- Catches table tennis balls (40 mm) and rolls them into a trough; folds up for storage.
- Datum: pivot axis, 735 mm above the floor; x outward, z up.
- Pivots: M4 bolts through two plates 207 mm apart, which end at x 11.5. Rubber washers, 2 mm thick and squeezed 15%, go between.
- Open, it rests on stops at x −13, 50 to 57 mm below the axis, which tip x up by 1.2°. The trough's edge lies 60.5 mm below the axis.
- Folded 95° up, stops that reach at least 4.5 mm in from the plates meet its rim 13 to 17 mm beyond the pivot, at z 8.5.
- Catches out to x 560 at least; no edge above 760 mm.
- Net ties: five 3 mm holes a side, 106 mm apart; three 4 mm holes at the tip.
- Load: up to 120 balls, and 10 N at the tip.
- 6,000 a year.

Balls must roll home by themselves, so the floor falls 4.4° in the tray, and with the 1.2° tilt 5.6°. A shallow gutter down the middle falls 5°. That makes the tray about 69 mm deep at the root and 20 mm at the tip (70 and 28 mm in the gutter), where its rim stands at 759.6 mm.

At 6,000 a year a piece 663 mm long suits vacuum forming in ABS better than a large injection mould. The tool has about a third more surface than the flat sheet over it, so the sheet must start 3 mm thick to leave a mean wall of about 2.3 mm. The sides lean 2.6° so that it leaves the raised tool.

At the pivots it is 203.6 mm wide, which leaves 1.7 mm for each washer. A flange stiffens the rim and takes the net's holes. It widens only beyond x 27, clear of the plates. Near the root the router cuts the rim down 2.5 mm to z 8.5, so that the wall's full thickness meets the folding stops.

The model, in CadQuery:

```python
"""Tray."""

import math
import cadquery as cq

TRAY_T, TRAY_RIM, TRAY_ROOT, TRAY_TIP, TRAY_HALF, TRAY_FLANGE = 2.3, 11, -13, 650, 101.8, 110
TRAY_SEAT, TRAY_SEAT_END, TRAY_SEAT_AT, TRAY_SEAT_R = 8.5, 16, 119.5, 20  # the rim is cut flat at the root, and meets the folding stops with the wall's whole thickness
TRAY_FLOOR, TRAY_TOE, TRAY_DRAFT, TRAY_FLANGE_FROM = -57.5, (615, -9), 2.6, 27
TRAY_GUTTER, TRAY_GUTTER_DEPTH = 66, (1.5, 8)
NET_HOLES = [((638, y), 4) for y in (-98, 0, 98)] + [((140 + 106 * k, side * 106.5), 3) for k in range(5) for side in (-1, 1)]  # in the flange: place, diameter


def across_y(points):
    """A side view in (x, z), drawn over the whole width."""
    return cq.Workplane("XZ").polyline(points).close().extrude(120, both=True)


def tray_form(wall):
    """The forming tool, hanging under its base plate; with a wall, the sheet's outside."""
    lift, (toe_x, toe_z), start = TRAY_T - wall, TRAY_TOE, TRAY_ROOT - 30
    fall = (toe_z - TRAY_FLOOR) / (toe_x - TRAY_ROOT)
    floor = lambda x, depth=0: TRAY_FLOOR + fall * (x - TRAY_ROOT) + lift - depth
    half = lambda z: TRAY_HALF - lift + z * math.tan(math.radians(TRAY_DRAFT))
    top, toe = TRAY_RIM + 5, toe_x - 0.45 * lift
    end = [(toe + h, floor(toe) + h) for h in (top - floor(toe), -15)]
    end_view = (
        cq.Workplane("YZ", origin=(start - 10, 0, 0))
        .polyline([(-half(-70), -70), (half(-70), -70), (half(top), top), (-half(top), top)])
        .close()
        .extrude(TRAY_TIP - start + 10)
    )
    form = (
        across_y([(start, floor(start)), (toe, floor(toe)), end[0], (start - 5, top)])
        .intersect(end_view)
        .edges()
        .filter(lambda e: e.Center().z < top - 1)
        .fillet(4 + wall)
    )

    sections = []
    for x, deep in zip((start + 15, toe_x + 10), TRAY_GUTTER_DEPTH):
        wide, z = TRAY_GUTTER - 2.5 * deep - 0.2 * lift, floor(x, deep)
        points = [(x, -wide, z), (x, wide, z), (x, wide + 30, z + 12), (x, -wide - 30, z + 12)]
        sections.append(cq.Wire.makePolygon(points, close=True))
    gutter = cq.Workplane(obj=cq.Solid.makeLoft(sections, True)).intersect(
        across_y([(start, -80), (end[1][0], -80), end[1], end[0], (start, top)])
    )

    plate = cq.Workplane("XY", origin=(start - 30, 0, TRAY_RIM - wall)).box(
        TRAY_TIP + 20 - (start - 30), 2 * (TRAY_FLANGE + 20), 20 + wall, centered=(False, True, False)
    )
    form = form.union(gutter).union(plate)
    under = form.faces("|Z").filter(lambda f: abs(f.Center().z - TRAY_RIM + wall) < 1e-3).val()
    return form.newObject(under.innerWires()[0].Edges()).fillet(3.5 - 0.6 * wall)


TRAY_NARROW = TRAY_HALF + 0.6


def tray_trim():
    corners = [(TRAY_ROOT, TRAY_NARROW), (TRAY_FLANGE_FROM, TRAY_NARROW), (TRAY_FLANGE_FROM + 12, TRAY_FLANGE), (TRAY_TIP, TRAY_FLANGE)]
    return (
        cq.Workplane("XY", origin=(0, 0, -80))
        .polyline(corners + [(x, -y) for x, y in corners[::-1]])
        .close()
        .extrude(TRAY_RIM + 5 + 80)
        .edges("|Z and >X")
        .fillet(12)
        .edges("|Z")
        .filter(lambda e: TRAY_FLANGE_FROM - 1 < e.Center().x < TRAY_FLANGE_FROM + 13)
        .fillet(10)
    )


tray = tray_form(TRAY_T).intersect(tray_trim()).cut(tray_form(0))

# seats for the fold's stops
seats = (
    cq.Workplane("XY", origin=(0, 0, TRAY_SEAT))
    .pushPoints([(0, -TRAY_SEAT_AT), (0, TRAY_SEAT_AT)])
    .slot2D(2 * TRAY_SEAT_END + 2 * TRAY_SEAT_R, 2 * TRAY_SEAT_R)
    .extrude(TRAY_RIM - TRAY_SEAT + 1)
)
tray = tray.cut(seats)
tray = tray.cut(cq.Workplane("XZ").circle(4.2 / 2).extrude(120, both=True))
for p, d in NET_HOLES:
    tray = tray.cut(cq.Workplane("XY", origin=(*p, TRAY_RIM - 4)).circle(d / 2).extrude(5))

result = tray
```
